Design the flap over the breaker window of an IP55 tap-off box, 20,000 a year. The breakers' positions must be visible through it.

- Datum: window centre on the cover's front face; depths run backward.
- Window: 167.6 × 102 mm in a 2.5 mm plate.
- Pivots: cradles 5.3 mm wide at y 45.3, depth 5.2, from x ±83.7 to ±86.5. The flap swings up 95° and is held by hand.
- Seal: foam 3 mm wide and thick, 20 kPa, on a 164.4 × 66 mm line with 5 mm corners. Its seat is at depth 19.5; squeeze it to 2 mm.
- Breaker handles reach depth 2.5.
- It latches behind the window's lower edge when pushed shut, and one finger releases it with 5 to 20 N.
- A sealing wire must tie it to an eye in the cover, 9 mm wide, at the middle of that edge.
- Room: floor at depth 18, walls at y −56 and 53; at most 19 mm proud of the cover.

Clear PC V0, injection moulded, shows the breakers and is tough enough for a moulded-in spring catch.

- **Front:** 2 mm thick and flush with the cover, which leaves 0.5 mm over the handles.
- **Hinge edge:** rounded to 5.1 mm about the pivots. A square corner would swing at 7.3 mm, and the back of the window's edge is only 6.3 mm away.
- **Sealing rim:** about 2 mm wide, ending at depth 17.5. The foam pushes back with 452 × 2 × 0.020 = 18 N.
- **Catch:** 37 mm wide and 1.3 mm thick, rooted at depth 16 in a finger pocket. Its barb hooks 0.8 mm behind the cover. With I = 6.8 mm⁴ and a finger 20 mm above the root, release takes 6 × 2,350 × 6.8 × 0.8 / (13² × 47) = 10 N.
- **Stops:** two ribs catch it after about 1.8 mm, before it is overbent.
- **Closing:** the barb's ramp bends the catch as the flap is pushed shut.
- **Sealing wire:** it passes through a 2.5 mm hole in the tab and a gap in the barb.

The model, in CadQuery:

```python
"""Flap. X and Y start at the window's centre; Z points forward, and the cover's front face is at Z = 106, so depth = 106 - Z."""

import cadquery as cq

FRONT = 106
SHELL = 2.5
ROOF = FRONT - SHELL
SQUEEZED = 2
WINDOW_X, WINDOW_Y, FLAP_GAP, FLAP_T = 83.8, 51, 0.5, 2
PIVOT_Y, PIVOT_Z, PIVOT_D = 45.3, 100.8, 5
TRAY_FLOOR = 88
LAND_X, LAND_Y, LAND_R = 82.2, 33, 5  # the flap seal's middle line
FLAP_SEAT = TRAY_FLOOR - 1.5
FLAP_RIM = FLAP_SEAT + SQUEEZED
POCKET_X, POCKET_Y, CATCH_X, CATCH_Y, CATCH_ROOT, CATCH_TIP = 24, -41.3, 18.5, -49, 90, 112
CATCH_RIB, SEAL_EYE, SEAL_EYE_Z, SEAL_NOTCH = 9, 2.5, 108.5, 4.5


def level(x, y, z0, z1):
    return cq.Plane((x, y, z0), (1, 0, 0), (0, 0, z1 - z0))


def pad(x0, x1, y0, y1, z0, z1, draft=0.0, r=0.0):
    """A rectangle at z0, drawn to z1 and narrowing by its draft."""
    plan = cq.Sketch().rect(x1 - x0, y1 - y0)
    if r:
        plan = plan.vertices().fillet(r).reset()
    plane = level((x0 + x1) / 2, (y0 + y1) / 2, z0, z1)
    return cq.Workplane(plane).placeSketch(plan).extrude(abs(z1 - z0), taper=draft)


def prism(x, points, depth):
    return cq.Workplane("YZ", origin=(x, 0, 0)).polyline(points).close().extrude(depth)


def grown(box, by):
    return box[0] - by, box[1] + by, box[2] - by, box[3] + by


def land(by):
    return grown((-LAND_X, LAND_X, -LAND_Y, LAND_Y), by)


def make_flap():
    x, y = WINDOW_X - FLAP_GAP, WINDOW_Y - FLAP_GAP
    under = FRONT - FLAP_T

    flap = pad(-x, x, -y, y, PIVOT_Z, FRONT, 1).faces(">Z").edges(">Y").fillet(y - PIVOT_Y - 0.1)
    hollow = (
        pad(*grown((-x, x, -y, y), -FLAP_T), PIVOT_Z, under, 1)
        .faces(">Z").edges(">Y").fillet(y - PIVOT_Y - FLAP_T - 0.1)
    )
    flap = flap.cut(hollow)

    # side skirts
    outline = [
        (y, PIVOT_Z), (PIVOT_Y + 2, PIVOT_Z - 4), (LAND_Y, FLAP_RIM),
        (-LAND_Y, FLAP_RIM), (2 - y, PIVOT_Z - 4), (-y, PIVOT_Z),
    ]
    skirts = (
        pad(-x, x, -y, y, PIVOT_Z, FLAP_RIM, 0.6)
        .cut(pad(-x + FLAP_T - 0.15, x - FLAP_T + 0.15, -y - 1, y + 1, FLAP_RIM, PIVOT_Z, 0.6))
        .intersect(prism(-x, outline, 2 * x))
    )
    flap = flap.union(skirts)

    # sealing rim
    rim = pad(*land(0.95), under, FLAP_RIM, 0.6, LAND_R + 1).cut(
        pad(*land(-1.2), FLAP_RIM, under, 0.6, LAND_R - 1.2)
    )
    flap = flap.union(rim)

    for side in (1, -1):
        pivot = (
            cq.Workplane("YZ", origin=(side * (x + 1.2), PIVOT_Y, PIVOT_Z))
            .circle(PIVOT_D / 2)
            .extrude(3.4 / 2, both=True)
        )
        flap = flap.union(pivot)

    # finger pocket and spring catch; the barb reaches 0.8 behind the cover's edge
    flap = (
        flap
        .union(pad(-POCKET_X - 1.9, POCKET_X + 1.9, -y, POCKET_Y + 1.9, PIVOT_Z, CATCH_ROOT - 1.5, 1, 1))
        .union(pad(-POCKET_X - 1.9, POCKET_X + 1.9, -y + 1, POCKET_Y + 1.9, PIVOT_Z, under, r=1))
        .cut(pad(-POCKET_X, POCKET_X, -y - 8, POCKET_Y, FRONT, CATCH_ROOT, 1, 4))
    )
    for rib in (-CATCH_RIB, CATCH_RIB):  # they stop the catch before it is overbent
        flap = flap.union(
            pad(rib - 0.8, rib + 0.8, CATCH_Y + 2.2, POCKET_Y + 1, CATCH_ROOT, FRONT - 0.5, 0.6)
        )

    barb = -WINDOW_Y - 0.8
    profile = [
        (CATCH_Y + 0.7, CATCH_ROOT), (CATCH_Y + 0.45, CATCH_TIP),
        (CATCH_Y - 1, CATCH_TIP), (CATCH_Y - 1.1, ROOF - 0.1),
        (barb, ROOF - 0.1), (barb, ROOF - 0.6),
        (CATCH_Y - 0.75, ROOF - 5.5), (CATCH_Y - 0.6, CATCH_ROOT),
    ]
    catch = (
        prism(-CATCH_X, profile, 2 * CATCH_X)
        .intersect(pad(-CATCH_X, CATCH_X, -y - 5, POCKET_Y, CATCH_ROOT, CATCH_TIP, 0.6))
        # the sealing wire passes here
        .cut(pad(-SEAL_NOTCH, SEAL_NOTCH, -y - 5, CATCH_Y - 1.05, CATCH_ROOT, ROOF, 0.6))
    )
    flap = flap.union(catch).cut(
        pad(-POCKET_X - 3, POCKET_X + 3, -y - 1, CATCH_Y - 0.6, CATCH_ROOT - 1.5, CATCH_ROOT)
    )

    # eye for a sealing wire
    eye = (
        cq.Workplane("XZ", origin=(0, CATCH_Y, SEAL_EYE_Z))
        .circle(SEAL_EYE / 2)
        .extrude(4 / 2, both=True)
    )
    return flap.cut(eye)


result = make_flap()
```
